At the end of each outrigger of a rope-borne robot, a tag line and a ground skid must be attached to an aluminium tube, 50 x 50 x 3 mm. Measure outward from the tube's end. The skid hangs on a level M8 cross bolt at 28 mm, by two plates that stand 43.8 mm apart, one on each side of the part. The tag line pulls on a swivel ring with an M12 stud, 20 mm long, on the tube's axis; its pull acts 32 mm beyond the ring's seat, with 1 kN at up to 44° to the tube. It must be replaceable on site, and it sees rain and grit. The year's need is 90.

A sideways share of 1 kN x sin 44° = 0.69 kN acts 94 mm beyond the tube's end, so the joint must resist 65 N m. I make a square plug, 43.6 mm wide, that slides into the tube's 44 mm bore for 56 mm. Tube and plug then take the bending by contact, and two M6 cross bolts only keep the plug in. Undoing them frees the tip on site.

Outside, the plug runs on for 62 mm. That fits the skid's bolt at 28 mm and a blind M12 thread from the end, 23 mm deep for a 20 mm stud. At its full width, the thread's drill stops just over 1 mm short of the cross bolt's hole, so the end could not be much shorter. The drill's point, 3 mm long, breaks about 2 mm into that hole; once deburred, this harms neither thread nor bolt.

A 25 mm bore lightens the inner half. At the tube's end this half carries the full 65 N m, but its bored section is stressed to only 5 MPa. It is milled from 6061 plate in two set-ups, with the other holes made in a jig, and anodised against wear from grit.

The model, in build123d:

```python
"""Leg tip."""

from build123d import *

UP = (0, 0, 1)
FORE = (1, 0, 0)
AFT = (-1, 0, 0)
FAR = (0, 1, 0)
NEAR = (0, -1, 0)
BELOW = (Align.CENTER, Align.CENTER, Align.MAX)


def at(x, y, z, out=UP, across=None):
    """A place whose z axis points along out."""
    return Location(Plane((x, y, z), across or (FAR if abs(out[0]) > 0.9 else FORE), out))


PITCH = {3: 0.5, 4: 0.7, 5: 0.8, 6: 1, 8: 1.25, 10: 1.5, 12: 1.75, 16: 2}
CLEAR = {3: 3.4, 4: 4.5, 5: 5.5, 6: 6.6, 8: 9, 10: 11}
LEG_W = 50
LEG_WALL = 3
TIP_W, TIP_IN, TIP_OUT, TIP_BOLTS, FOOT_BOLT = LEG_W - 2 * LEG_WALL - 0.4, 56, 62, (-42, -16), 28
STUD_ROOM = 3  # blind threads are tapped so much deeper than their studs
RING_STUD = 20


def drill(d, depth, *mouths):
    with Locations(*mouths):
        Cylinder(d / 2, depth, align=BELOW, mode=Mode.SUBTRACT)


def tap(m, depth, *mouths):
    """Blind tapped holes, drilled three pitches deeper than the thread."""
    drill(m, depth, *mouths)
    drill(m - PITCH[m], depth + 3 * PITCH[m], *mouths)


with BuildPart() as tip:
    with BuildSketch(Plane.YZ.offset(-TIP_IN)):
        Rectangle(TIP_W, TIP_W)
    extrude(amount=TIP_IN + TIP_OUT)
    drill(25, TIP_IN, at(-TIP_IN, 0, 0, AFT))  # lightens it
    drill(CLEAR[6], TIP_W, *[at(x, -TIP_W / 2, 0, NEAR) for x in TIP_BOLTS])
    drill(CLEAR[8], TIP_W, at(FOOT_BOLT, -TIP_W / 2, 0, NEAR))
    tap(12, RING_STUD + STUD_ROOM, at(TIP_OUT, 0, 0, FORE))

result = tip.part
```
